- A plastic body wall, 4 mm thick, has a hand opening on its right flank. This part edges the opening and holds a removable cover flush with the wall.
- Datum: u along the flank from mid-wheelbase, v up the flank from the body's lower edge, in mm.
- Cover: 2 mm thick, with corners at (124, 205), (163, 225), (267, 239), (289, 216), (194, 141) and radii of 14, 20, 14, 12, 14. The wall's opening is 0.5 mm larger all round.
- Six M3 screws hold the cover, at (142, 203), (188, 219), (261, 229), (276, 216), (240, 188), (195, 154). They are undone often.
- A hand must reach a 20 mm fuse cap at (170, 198) and a switch knob at (206, 191), deeper inside.
- It is fitted from inside the wall. Outdoors; 200 a year.

The shape is an irregular five-sided ring with a step, needed 200 times a year. Printing it in PA12 powder needs no tool and gives the step and the screw holes in one go.

The front part fits into the opening with 0.3 mm of play and ends 2 mm below the wall's face, so the 2 mm cover sits flush. Behind the wall a flange reaches 1.5 mm past the opening all round. It stops the ring at the right depth, with 0.15 mm left for adhesive.

The band is 15 mm wide, measured in from the cover's edge. The screws lie 7 to 9.3 mm in, so at least 3.7 mm of nylon remains inside each hole. A wider band would stand in the way of the fuse cap: its axis is 26 mm from the nearest edge, which leaves 11 mm for a cap of 10 mm radius.

Threads cut in nylon would wear, so the six 4 mm holes take heat-set M3 inserts. The ring is 7 mm deep there, enough for inserts 5 mm long.

The model, in CadQuery:

```python
"""Service ring right."""

import cadquery as cq

WALL = 4
SERVICE = [(124, 205, 14), (163, 225, 20), (267, 239, 14), (289, 216, 12), (194, 141, 14)]
SERVICE_SCREWS = [(142, 203), (188, 219), (261, 229), (276, 216), (240, 188), (195, 154)]
SERVICE_T = 2
SERVICE_LIP = 15
RING_T = 5
GLUE_GAP = 0.15


def pad(outline, by, low, high):
    """A plate between two heights, its outline (u, v, radius) moved inward."""
    plate = (
        cq.Workplane("XY", origin=(0, 0, low))
        .polyline([(u, v) for u, v, _ in outline])
        .close()
        .offset2D(-by, "intersection")
        .extrude(high - low)
    )
    for u, v, r in outline:
        if r > by:
            corner = cq.selectors.NearestToPointSelector((u, v, (low + high) / 2))
            plate = plate.edges("|Z").edges(corner).fillet(r - by)
    return plate


def flank_ring(outline, screws, lip):
    """Bonded behind a flank's opening; heat-set inserts take the cover's screws."""
    return (
        pad(outline, -2, -WALL - RING_T, -WALL - GLUE_GAP)
        .union(pad(outline, -0.2, -WALL - GLUE_GAP, -SERVICE_T))
        .cut(pad(outline, lip, -WALL - RING_T, 0))
        .copyWorkplane(cq.Workplane("XY"))
        .pushPoints(screws)
        .hole(4, WALL + RING_T)
    )


result = flank_ring(SERVICE, SERVICE_SCREWS, SERVICE_LIP)
```
